Four small command keys on a children's robot are pressed straight down by 2 mm, 240,000 a year in all. Take the circuit board's upper face as zero. A rubber sheet covers it to 1 mm, and under each key a rubber dome, 3.8 mm across its head, reaches 4.4 mm and pushes back with 2 N. The robot's shell guides the key in a round hole of 9.6 mm that starts at 4 mm and narrows by 1 degree a side; the shell's outer face is about 8.6 to 8.9 mm up. A slot 1.7 mm wide runs 3.3 mm up one side of the hole from its lower end. The key carries a printed icon, so it mustn't turn, and it can't come out. A child may lean on it with 100 N.

I make the key as a hollow injection-moulded ABS cap with 1.1 mm walls, 9.2 mm across and tapered by 1 degree like its hole. That keeps about 0.2 mm of play a side all the way up.

An 11 mm flange, 1 mm thick, stops under the shell, so the key can't be pulled out. At rest its underside is 3 mm above the board. After 2 mm it lands on the rubber sheet, and 100 N then spreads over about 56 mm², or 1.8 MPa.

A lug 1.4 mm wide stands 3 mm above the flange in the shell's slot. Pressed home, it is still 1 mm deep, so the icon stays upright. Inside, a cross of two ribs ends 4.2 mm above the board and squeezes the dome by 0.2 mm, which takes out rattle. These ribs are 0.7 mm thick at their tips and about 0.8 mm where they meet the 1.3 mm crown. If they were as thick as the walls, they would reach about 1.2 mm there, and a faint cross would sink into the printed face. The crown tops out at 10.9 mm, 2 mm or more proud of the shell, and is about level with it when pressed home. The gate sits on the hidden flange.

CAD program (FreeCAD, mm):

```python
"""Round key. TOP_Z, KEY_Z and ROUND_TOP are heights above the ground that the robot stands on; the circuit board's upper face is at TOP_Z.
The solid's own z = 0 is the flange's underside, 3 mm above the board at rest."""

import math
import FreeCAD as App
import Part
from FreeCAD import Vector

DRAFT = 0.6
KEY_EDGE = 1.2
KEY_CROWN = 30
ROUND_D = 9.2
ROUND_TOP = 61.9
KEY_WALL, KEY_FLANGE, KEY_FLANGE_T, LUG_W = 1.1, 0.9, 1, 1.4
KEY_TRAVEL = 2
KEY_PRELOAD = 0.2
ARM_T = 0.7  # the plunger's ribs at their tips; about 0.8 at the crown, so that no cross sinks into the printed face
LUG_H = KEY_TRAVEL + 1  # a round key's lug stays in its slot when the key is pressed home
TOP_Z = 51
MAT_T = 1
DOME_HEAD = 3.8
DOME_H = 4.4
KEY_Z = TOP_Z + MAT_T + KEY_TRAVEL  # underside of the key flanges


def lean(height, draft=DRAFT):
    return abs(height) * math.tan(math.radians(draft))


def rib(x0, x1, y0, y1, root, tip):
    """A rib or pocket that spans x0 to x1 and y0 to y1 at its tip, thicker toward its root."""
    (x0, x1), (y0, y1) = sorted((x0, x1)), sorted((y0, y1))

    def outline(more, z):
        corners = [
            Vector(x0 - more, y0 - more, z),
            Vector(x1 + more, y0 - more, z),
            Vector(x1 + more, y1 + more, z),
            Vector(x0 - more, y1 + more, z),
        ]
        return Part.makePolygon(corners + corners[:1])

    return Part.makeLoft([outline(lean(tip - root), root), outline(0, tip)], True, True)


def tapered(radius, z0, z1, draft=1):
    """A round solid of this radius at z0 that narrows toward z1."""
    return Part.makeCone(radius, radius - lean(z1 - z0, draft), z1 - z0, Vector(0, 0, z0))


def key_cap(radius, top):
    """A hollow cap on a flange, with a cross-shaped plunger that presses on its dome of the mat. z = 0 is the flange's underside."""
    high = top - KEY_Z

    def crown(inset):
        sphere = Part.makeSphere(KEY_CROWN - inset)
        # poles to the sides, so that the crown has no seam
        sphere.Placement = App.Placement(Vector(0, 0, high - KEY_CROWN), App.Rotation(Vector(0, 1, 0), 90))
        return sphere

    key = tapered(radius, KEY_FLANGE_T, high + 1).common(crown(0))
    rim = [e for f in key.Faces if isinstance(f.Surface, Part.Sphere) for e in f.Edges]
    key = key.makeFillet(KEY_EDGE, rim)
    key = key.fuse(tapered(radius + KEY_FLANGE, 0, KEY_FLANGE_T)).removeSplitter()
    key = key.cut(tapered(radius - KEY_WALL, -0.1, high).common(crown(KEY_WALL + 0.2)))
    arm = rib(-DOME_HEAD / 2, DOME_HEAD / 2, -ARM_T / 2, ARM_T / 2, high - 1, TOP_Z + DOME_H - KEY_PRELOAD - KEY_Z)
    return key.multiFuse([arm, arm.rotated(Vector(0, 0, 0), Vector(0, 0, 1), 90)]).removeSplitter()


key = key_cap(ROUND_D / 2, ROUND_TOP)
# keeps the key from turning
lug = rib(-LUG_W / 2, LUG_W / 2, 0.5 - ROUND_D / 2, 0.2 - ROUND_D / 2 - KEY_FLANGE, KEY_FLANGE_T - 0.1, KEY_FLANGE_T + LUG_H)

result = key.fuse(lug).removeSplitter()
Part.show(result)
```
